A spring-loaded ball in the side of a wrench's drive square keeps sockets on. Something has to keep the ball in.

- Ball: 3 mm. It must stand 0.5 to 0.9 mm out of the square's flat, and sink flush when a socket slides over.
- Hole in the flat: 3.7 mm across and 2.1 mm deep, then a step down to 2.8 mm for the spring. It is milled, not ground, in steel of 48 HRC, and may vary by some hundredths.
- The spring pushes the ball outward with 4.4 N at rest and 7.3 N when pressed in.
- Nothing but the ball may stand above the flat, since sockets fit closely.
- It must not work loose over years of sockets going on and off, in oil and damp.
- One per wrench, 8,000 wrenches a year.

The square is too hard to upset its rim neatly over the ball, so a separate soft sleeve carries the lip. It is cold headed from C10C, its floor pierced to leave that lip, and blackened.

Outside it measures 3.78 mm, 0.08 mm over the hole. The wall is only 0.27 mm thick and soft, so it takes the hole's size instead of needing a ground seat. A tapered lead-in, 0.3 mm long, starts it, and the hole's step sets its depth flush with the flat.

The bore is 3.25 mm. Even if it closes by the full 0.08 mm, the 3 mm ball still runs free. The lip's opening is 2.8 mm, which stops the ball with 0.8 mm showing. A cone behind the lip thickens it towards the wall.

Only the spring's few newtons push it outward. Whether the fit holds at the hole's upper limit is to be tested.

The model, in CadQuery:

```python
"""Ball sleeve. Its lip keeps the socket ball in, so that the square needs no soft rim and is hard right through."""

import cadquery as cq

SOCKET_STEP = 2.1
SLEEVE_D, SLEEVE_BORE, SLEEVE_LEAD, LIP_D, LIP_T, LIP_CONE = 3.78, 3.25, 0.3, 2.8, 0.15, 0.5  # pressed in down to the step
SLEEVE_SECTION = [
    (0, LIP_D / 2), (0, SLEEVE_D / 2), (SLEEVE_LEAD - SOCKET_STEP, SLEEVE_D / 2), (-SOCKET_STEP, SLEEVE_D / 2 - SLEEVE_LEAD / 4),
    (-SOCKET_STEP, SLEEVE_BORE / 2), (-LIP_CONE, SLEEVE_BORE / 2), (-LIP_T, LIP_D / 2)]

result = cq.Workplane("ZX").polyline(SLEEVE_SECTION).close().revolve(360, (0, 0, 0), (1, 0, 0))
```
